- Forms the foot of the front or rear mesh wall of a load cage on a slope carrier.
- Measured from its middle on the cage floor: the corner posts' inner faces lie 485 mm to each side. The posts are 20 mm deep, and the wall should not be deeper.
- A 15 x 30 mm upright stands on each end, with its 30 mm side along the wall. A panel of 3 mm wire mesh, 910 mm wide, is welded on between them and should begin no more than 35 mm above the floor.
- On a 15-degree slope, 100 kg of loose load leans on the wall with 254 N.
- Wet cuttings lie against it; tools knock it.
- Two per machine make 600 a year.

The load pushes sideways, across the sill's thin direction. I use stainless 304 tube, 15 mm deep and 30 mm high, with a 1.2 mm wall. It stays within the 20 mm posts and gives the uprights a seat of their own depth.

To be safe I ignore the help of the floor and let the sill span the 970 mm between the posts. With 254 N spread along it, the moment is 254 x 0.97 / 8 = 31 N m. The section modulus in that direction is about 494 mm³, so the stress is 62 MPa, under a third of the steel's yield.

The 30 mm height keeps small things from sliding out under the mesh.

Both ends are sawn square, since they butt against flat posts and are closed by them. Stainless needs no coating where wet cuttings lie, and is passivated after welding.

The model, in OpenSCAD:

```openscad
// End sill, lying along X with Z up. The origin is the tube's centre, 15 mm above the cage floor.

$fn = 96;

CAGE_W = 1010;
SQUARE = 20;
CAGE_WALL = 1.2;
RAIL_H = 30;
RAIL_T = 15;
END_PANEL = CAGE_W - 2 * SQUARE;
wide = RAIL_T;
high = RAIL_H;
wall = CAGE_WALL;
length = END_PANEL;

module rounded_rectangle(w, h, r) {
    offset(r = r)
        square([w - 2 * r, h - 2 * r], center = true);
}

module tube() {
    rotate([90, 0, 90])
        linear_extrude(height = length, center = true)
            difference() {
                rounded_rectangle(wide, high, 1.5 * wall);
                rounded_rectangle(wide - 2 * wall, high - 2 * wall, 0.5 * wall);
            }
}

tube();
```
